Two stands carry a turning tool between them. Each is adjusted on a plate that stays fixed to the concrete. Positions are from the plate's centre; x is the tool's axis.

- The stand's own foot, 430 x 640, rests on 30 mm pads. Six M16 x 70 bolts hold it at (±178; 0, ±280), through 50 mm of foot and pad and a 3 mm washer.
- Four blocks with push screws shift the foot sideways. They are centred at (±257, ±250), 36 x 72 in plan, each with two M10 x 70 screws at ±22 in y, through 56 mm.
- Peak moment about x: 10.5 kN m.
- The floor takes M16 anchors at up to 8 kN each, reachable with the stand in place.
- Two per cell, 30 a year.

After foot, pad and washer, 17 mm of every M16 bolt is left for thread. A plate 20 mm thick, tapped through, takes all of it. The M10 screws get 14 mm of the same thickness.

Anchors must clear both the foot and the blocks. Six holes at x = ±285 and y = 0 and ±380 do so, on a plate of 700 x 840 mm. When it tips about one end, the farthest pair takes 10.5 kN m x 0.8 / 1.636 m² = 5.1 kN each, within the 8 allowed.

S235 is enough, since the plate lies flat on concrete and works mainly through its threads. It weighs about 92 kg, so it is set before the stand comes.

Laser cutting gives the plain outline at 30 a year without a tool. Holes and threads are made in a jig. Outer edges and anchor holes get a 0.5 mm chamfer, and the plate is painted.

The part in build123d (millimetres):

```python
"""Floor plate."""

import math
from collections import namedtuple
from functools import cache
from build123d import *

X, Y, Z = Vector(1, 0, 0), Vector(0, 1, 0), Vector(0, 0, 1)
PITCH = {3: 0.5, 4: 0.7, 5: 0.8, 6: 1, 8: 1.25, 10: 1.5, 12: 1.75, 16: 2, 20: 2.5, 24: 3}
CLEAR = {3: 3.4, 4: 4.5, 5: 5.5, 6: 6.6, 8: 9, 10: 11, 12: 13.5, 16: 17.5, 20: 22, 24: 25}
EDGE_BREAK = 0.5  # the chamfer on cut edges that a hand meets
Bolts = namedtuple("Bolts", "m length spots grip sunk hexagon washer", defaults=(0, False, False))


def face_at(origin, normal, across=None):
    """A joint face: a plane whose x runs along the piece's x where it can, else along its y."""
    return Plane(origin, x_dir=across or (Y if abs(normal.X) > 0.9 else X), z_dir=normal)


def grid(us, vs):
    return tuple((u, v) for u in us for v in vs)


def outline(points):
    """A face through corners (u, v) or (u, v, radius)."""
    area = sum(a[0] * b[1] - a[1] * b[0] for a, b in zip(points, [*points[1:], points[0]]))
    with BuildSketch() as sketch:
        Polygon(*[p[:2] for p in (points if area > 0 else points[::-1])], align=None)
        for p in points:
            if len(p) > 2 and p[2]:
                fillet(sketch.vertices().sort_by_distance((p[0], p[1], 0))[0], p[2])
    return sketch.sketch


def oblong(u0, u1, v0, v1, r=0):
    return [(u0, v0, r), (u1, v0, r), (u1, v1, r), (u0, v1, r)]


def slab(shape, at, thick, taper=0, mode=Mode.ADD):
    """Extrudes an outline from a plane, along its normal or, if thick is negative, against it."""
    face = at * (outline(shape) if isinstance(shape, list) else shape)
    return extrude(face, amount=abs(thick), dir=at.z_dir * math.copysign(1, thick), taper=taper, mode=mode)


def turn(profile, at=Plane.XY, mode=Mode.ADD):
    """Revolves a profile of (radius, height) about the plane's normal."""
    return revolve(Plane(at.origin, x_dir=at.x_dir, z_dir=-at.y_dir) * outline(profile), Axis(at.origin, at.z_dir), mode=mode)


def rods(at, spots, d, z0, z1, mode=Mode.ADD):
    """Cylinders on a plane, from z0 to z1 along its normal."""
    with Locations(*[at.location * Pos(u, v, (z0 + z1) / 2) for u, v in spots]):
        Cylinder(d / 2, abs(z1 - z0), mode=mode)


def bore(at, d, z0, z1, spots=((0, 0),)):
    rods(at, spots, d, z0, z1, Mode.SUBTRACT)


def thread_depth(bolts):
    return math.ceil(bolts.length - bolts.grip + 4 * PITCH[bolts.m])


def tapped(at, bolts, depth=None):
    """The tapped holes behind a joint face."""
    bore(at, bolts.m, -(depth or thread_depth(bolts)), 0, bolts.spots)


def mouth(at, d, edge=1):
    """The lead-in chamfer of a bore that opens in this face."""
    turn([(0, -edge), (d / 2, -edge), (d / 2 + edge, 0), (0, 0)], at, Mode.SUBTRACT)


def break_mouths(z, way, d, spots):
    """Countersinks the holes that open in this direction, in a plate's face at this height."""
    for u, v in spots:
        mouth(face_at((u, v, z), way), d, EDGE_BREAK)


def break_edges(piece, *ways):
    """Chamfers the outline of the piece's outermost face in each of these directions."""
    faces = [piece.faces().filter_by(Axis((0, 0, 0), way)).sort_by(Axis((0, 0, 0), way))[-1] for way in ways]
    chamfer([edge for face in faces for edge in face.outer_wire().edges()], EDGE_BREAK)


FLOOR_T = 20
PAD_H = 30
SUB_T = 20
SUB_SIZE, FLOOR_SIZE = (215, 320), (350, 420)
FLOOR_ANCHORS = grid((-285, 285), (-380, 0, 380))
LEVEL_SCREWS = Bolts(16, 70, grid((-178, 178), (-280, 0, 280)), SUB_T + PAD_H, 0, True, True)
JACKS, JACK_H = tuple((side * (SUB_SIZE[0] + 42), v, side) for side in (-1, 1) for v in (-250, 250)), 56
JACK_SCREWS = Bolts(10, 70, ((0, -22), (0, 22)), JACK_H)


@cache
def make_floor_plate():
    u, v = FLOOR_SIZE
    with BuildPart() as plate:
        slab(oblong(-u, u, -v, v, 10), Plane.XY, -FLOOR_T)
        break_edges(plate, Z, -Z)
        tapped(Plane.XY, LEVEL_SCREWS, FLOOR_T)
        tapped(Plane.XY, JACK_SCREWS._replace(spots=[(a, b + dv) for a, b, _ in JACKS for _, dv in JACK_SCREWS.spots]), FLOOR_T)
        bore(Plane.XY, CLEAR[16], -FLOOR_T, 0, FLOOR_ANCHORS)
        break_mouths(0, Z, CLEAR[16], FLOOR_ANCHORS)
    return plate.part


result = make_floor_plate()
```
